- Job: separate the service bay of a vacuum oven, on the left, from the bay of its insulated hot chamber. One per oven, 1,000 a year.
- Datum: y from the front frame's front face, z from the bench. The partition's left face is at x 145.
- Base sheet at z 69.5, roof at z 567; frames' inner faces at y 1.5 and 412.5, with flanges along base and roof 20 deep.
- The chamber's insulation begins at x 173.5.
- Three tubes on the chamber cross at y 395 and arrive from behind: 12 mm at z 194, 6 mm at z 445 and 474. They may be hot and need 3 mm of air.
- Leads cross at y 372, z 165, 318, 356 and 420, in grommets for 12 mm holes.
- An electrics plate of about 10 N hangs on four standoffs with 7.1 mm bodies, at y 70 and 310, z 235 and 405.
- Two sensor cables run along z 165, then up at y 50 to z 300, and need tying.

Because the chamber slides in from behind with its tubes already welded on, closed holes wouldn't let it pass. The three tube openings are therefore slots open to the rear edge, 18 and 12 mm wide, which leave 3 mm round each tube.

The load is small, so 1 mm DC01 is enough, laser cut with all its openings and folded once along the top and once along the bottom. The 18 mm flanges are welded to roof and base, and stop 10 mm short of the insulation. At 410 long the sheet has 0.5 mm of play to each frame. The flanges are cut away for 20 mm at each end, where the frames' own flanges lie.

Round holes take the four grommets and four standoffs. For the cables there are five pairs of small slots, each leaving a 6 mm bridge for a cable tie, so no clips are needed. Powder coat follows once the cabinet is welded.

CAD program (CadQuery, mm):

```python
"""Partition.

x points up, y to the oven's rear and z to its left. The origin is the middle of the left face, at y 207 and z 318.25 of the oven.
"""

import cadquery as cq

DEPTH = 415
HEIGHT = 500
BASE_Z = 68  # underside, on the castors
MID_Z = BASE_Z + HEIGHT / 2
SKIN_T = 1
BASE_T = 1.5
FRAME_H = HEIGHT - SKIN_T - BASE_T
FRAME_Z = BASE_Z + BASE_T + FRAME_H / 2
FRAME_FLANGE = 20
REAR_Y = DEPTH - SKIN_T  # where port panel and rear cover seat
PARTITION_L = 410
PARTITION_T = 1
PARTITION_FLANGE = 18
GROMMET_Y, GROMMET_ZS, GROMMET_HOLE = 372, (420, MID_Z, 165, 356), 12  # for the leads of heaters, thermal fuse and probes, and the cut-out's capillary
STUB_GAP = 3
VALVE_Z = 194
VENT_Z = 445
PROBE_Z = GROMMET_ZS[2]
BIG_TUBE = 12
SMALL_TUBE = 6
STUB_Y = 395
VACUUM_STUB, GAS_STUB, GAUGE_STUB = (340, VALVE_Z), (520, 474), (340, VENT_Z)  # x, z in the back wall
STUB_TUBES = [(VACUUM_STUB, BIG_TUBE), (GAS_STUB, SMALL_TUBE), (GAUGE_STUB, SMALL_TUBE)]
PLATE_Y = 190
PLATE_Z = 320
PLATE_SCREWS = (240, 170)
PLATE_STANDOFF_D = 7.1
TIE_SLOT = (5, 2)
TIE_BRIDGE = 6
PROBE_TIES = [(315, PROBE_Z, 0), (200, PROBE_Z, 0), (85, PROBE_Z, 0), (50, 215, 90), (50, 300, 90)]  # on the partition: y, z, heading


def notched_channel(width, depth, t, length, notch):
    """A channel along y whose legs stop short of both ends."""
    base = cq.Workplane("XY", origin=(0, 0, -depth))
    upright = (True, True, False)
    inside = (
        base.box(width - 2 * t, length, depth - t, centered=upright)
        .edges("|Y and >Z")
        .fillet(t)
    )
    notches = base.rarray(width, length, 2, 2).box(5 * t, 2 * notch, depth, centered=upright)
    return (
        base.box(width, length, depth, centered=upright)
        .edges("|Y and >Z")
        .fillet(2 * t)
        .cut(inside)
        .cut(notches)
    )


partition = notched_channel(FRAME_H, PARTITION_FLANGE, PARTITION_T, PARTITION_L, FRAME_FLANGE)
sheet = cq.Workplane("XY", origin=(-FRAME_Z, -REAR_Y / 2, 0))  # drawn in z, y

for (_, z), d in STUB_TUBES:
    # the stubs slide in from behind
    width = d + 2 * STUB_GAP
    partition = partition.cut(
        sheet.center(z, REAR_Y)
        .slot2D(2 * (REAR_Y - STUB_Y) + width, width, 90)
        .extrude(-PARTITION_T)
    )

partition = partition.cut(
    sheet.pushPoints([(z, GROMMET_Y) for z in GROMMET_ZS])
    .circle(GROMMET_HOLE / 2)
    .extrude(-PARTITION_T)
)
partition = partition.cut(
    sheet.center(PLATE_Z, PLATE_Y)
    .rarray(PLATE_SCREWS[1], PLATE_SCREWS[0], 2, 2)
    .circle(PLATE_STANDOFF_D / 2)
    .extrude(-PARTITION_T)
)

# Two slots leave a bridge for each cable tie.
for y, z, turn in PROBE_TIES:
    partition = partition.cut(
        sheet.transformed(rotate=(0, 0, 90 - turn), offset=(z, y, 0))
        .rarray(1, TIE_BRIDGE + TIE_SLOT[1], 1, 2)
        .slot2D(*TIE_SLOT)
        .extrude(-PARTITION_T)
    )

result = partition
```
